One vacuum line has to feed two, with a switch watching the pressure. This block does that on a loader's arm.

- Datum: the inlet's axis, level, 12.5 mm off the upright steel plate that the block is screwed to.
- In: one hose, at one end.
- Out: two hoses, at the opposite end, level, one above the other.
- Each hose has a G1/8 fitting with a 14 mm hexagon and 6 mm of thread.
- Vacuum switch: G1/8, 5 mm of thread, 20 mm across, standing 30 mm upward.
- A cover's roof is 58 mm above the inlet's axis.
- Fixing: M4 × 30 screws into the 6 mm plate.
- Pressure: down to -85 kPa. Passages no narrower than the 8 mm hoses.
- Vibration and dust. 100 a year.

Four drilled holes that meet make the whole circuit, so nothing needs plugging.

The inlet runs in along the axis. The two outlets come from the other end, 10 mm above and below it. The switch's hole comes down across all three and joins them. Every passage is 8.8 mm, the core size of the G1/8 thread, and so wider than the hoses. The threads are 8 mm deep.

The outlets' 20 mm pitch leaves nearly 4 mm between the corners of their hexagons. The block is 50 mm high, so its top is 25 mm above the axis; with the 30 mm switch that makes 55 of the 58 mm.

It is sawn from 6061 flat bar to 70 × 50 × 25 mm, drilled in a jig and tumbled. Two M4 screws pass beside the inlet, 14 mm off its axis, with about 7 mm of metal between.

The part in OpenSCAD (millimetres):

```openscad
// Vacuum manifold, drawn lying down: the plate's face is z = 0, +y is up on the arm, and the inlet's axis is y = 0, z = 12.5.

$fn = 96;
eps = 0.01;

clear_m4 = 4.5;
g18 = 9.73;
unit_t = 25;
manifold_w = 50;
port_gap = 20;
manifold_length = 70;
manifold_screws = [[-22, -14], [-22, 14]];
port_thread = 8;
g18_core = 8.8;

end = manifold_length / 2;
mid = unit_t / 2;

// Mouth, the turn that points z out of it, and the depth of the passage:
// inlet, two outlets, and the vacuum switch, whose hole joins them.
manifold_ports = [
    [[-end, 0, mid], [0, -90, 0], end + 8],
    [[end, -port_gap / 2, mid], [0, 90, 0], end - 2],
    [[end, port_gap / 2, mid], [0, 90, 0], end - 2],
    [[6, manifold_w / 2, mid], [-90, 0, 0], (manifold_w + port_gap) / 2 + 3]
];

// Blind threaded port down the z axis, ending in a 118 degree point.
module port(depth) {
    rotate_extrude()
        polygon([
            [0, eps],
            [g18 / 2, eps],
            [g18 / 2, -port_thread],
            [g18_core / 2, -port_thread],
            [g18_core / 2, -depth],
            [0, -depth - g18_core / 2 / tan(59)]
        ]);
}

module through(points, d, top) {
    for (p = points)
        translate([p[0], p[1], -eps])
            cylinder(d = d, h = top + 2 * eps);
}

module manifold() {
    difference() {
        translate([-manifold_length / 2, -manifold_w / 2, 0])
            cube([manifold_length, manifold_w, unit_t]);
        through(manifold_screws, clear_m4, unit_t);
        for (p = manifold_ports)
            translate(p[0])
                rotate(p[1])
                    port(p[2]);
    }
}

manifold();
```
